Design the carrier that guides a robot's cable harness from the centre of its turning frame out to the loop behind the shoulder. Datum: midway between two M6 bosses, on their top; x across, y outward, z up. The bosses are at x ±35, y 0.

Two pipe clips hold a 31 mm conduit above the line x = 0, at y 36 and 122. Each has its M6 screw at x 27, with a nut below.

The bare harness, 24 mm thick, rises through a Ø63 bore whose axis is at x 0, y −104. A third clip holds it 6 mm outward of that axis. This clip needs an upright face at x 15, looking toward −x, with an M6 hole at y −118, z 17. On the way there the part passes a window 76 mm wide, from 10 mm below the datum to 58 above.

The harness twists and tugs with every turn of the frame. 1,500 a year.

Three clips in two planes call for one sheet with one fold: 3 mm mild steel, laser-cut, folded and zinc-plated.

Outward, the plate runs to y 134, 12 mm past the last clip. It is 90 mm wide at the bosses and about 50 mm at the end, so it is widest where the overhang bends it most.

Inward, a tongue passes the window. Its flat part ends at y −70, which is 34 mm from the bore's axis and so outside the 31.5 mm radius of the bore. Only a folded wall goes on to y −129, as a strip 18 mm high.

The fold has an inside radius of 3 mm and starts at x 12, which puts the wall's inner face at x 15. The hole for the third clip is placed in the flat blank with the bend's stretch counted in, so that it ends up at z 17. All holes are 6.6 mm for M6.

The part in CadQuery (millimetres):

```python
"""Cable outrigger."""

import math
import cadquery as cq

CLEAR = {3: 3.4, 4: 4.5, 5: 5.5, 6: 6.6, 8: 9, 10: 11, 12: 13.5, 16: 18}


def polar(radius, angle, at=(0, 0)):
    return at[0] + radius * math.cos(math.radians(angle)), at[1] + radius * math.sin(math.radians(angle))


BRACKET_SPAN, BRACKET_THICK = 70, 3
FRAME_BRACKET_Y, FRAME_BRACKET_Z = 104, 314
CLIP_ARM = 27
CLIPS = (36, 122)
HUB_AT, HUB_LEAN, HUB_HEIGHT, HUB_ARM = (6, 322), 25, 15, 22  # the clip that holds the whole harness above the base sleeve

NEUTRAL = 0.38  # where a bend keeps its length, in thicknesses from its inside
BRACKET_HALF, CLIP_SCREWS = BRACKET_SPAN / 2 + 10, [(CLIP_ARM, y) for y in CLIPS]
BRACKET_HOLES = [(-BRACKET_SPAN / 2, 0), (BRACKET_SPAN / 2, 0)]

# Corners (x, y, radius) of the flat plate
OUTRIGGER = [(BRACKET_HALF, -10, 5), (CLIP_ARM + 11, CLIPS[1] + 12, 6), (-12, CLIPS[1] + 12, 6), (-BRACKET_HALF, 10, 5), (-BRACKET_HALF, -10, 5)]
TONGUE = [(-16, -10, 3), (-16, -70, 3), (21, -70, 1.5), (21, -129, 4), (39, -129, 4), (39, -14, 4), (9, -14, 1.5), (9, -10, 1.5)]  # its wall carries the hub clip
TONGUE_BEND = (HUB_HEIGHT - BRACKET_THICK, -130, -12, 90)
HUB_SCREW = polar(HUB_ARM, 180 - HUB_LEAN, (HUB_AT[0] - FRAME_BRACKET_Y, HUB_AT[1] - FRAME_BRACKET_Z))
HUB_HOLE = (TONGUE_BEND[0] + HUB_SCREW[1] + BRACKET_THICK * (math.pi / 2 * (1 + NEUTRAL) - 2), HUB_SCREW[0])

# Flat plate
corners = OUTRIGGER + TONGUE
plate = cq.Workplane("XY").polyline([(x, y) for x, y, r in corners]).close().extrude(BRACKET_THICK)
for x, y, r in corners:
    plate = plate.edges("|Z").edges(cq.selectors.NearestToPointSelector((x, y, BRACKET_THICK / 2))).fillet(r)
plate = (
    plate.faces(">Z")
    .workplane(origin=(0, 0, 0))
    .pushPoints(BRACKET_HOLES + CLIP_SCREWS + [HUB_HOLE])
    .hole(CLEAR[6])
)

# The tongue's wall, folded up
x, y0, y1, angle = TONGUE_BEND
length = math.radians(angle) * (1 + NEUTRAL) * BRACKET_THICK
axis_z = 2 * BRACKET_THICK


def beyond(start):
    """The space that holds the tongue from start onwards."""
    return cq.Workplane("XY").box(100, y1 - y0, 101, centered=False).translate((start, y0, -1))


flange = (
    plate.intersect(beyond(x + length))
    .translate((-length, 0, 0))
    .rotate((x, 0, axis_z), (x, -1, axis_z), angle)
)

low, high = TONGUE[2][1], TONGUE[5][1]
bend = (
    cq.Workplane("YZ", origin=(x, 0, 0))
    .moveTo((low + high) / 2, BRACKET_THICK / 2)
    .rect(high - low, BRACKET_THICK)
    .revolve(angle, (0, axis_z, 0), (-1, axis_z, 0))
)

result = plate.cut(beyond(x)).union(bend).union(flange)
```
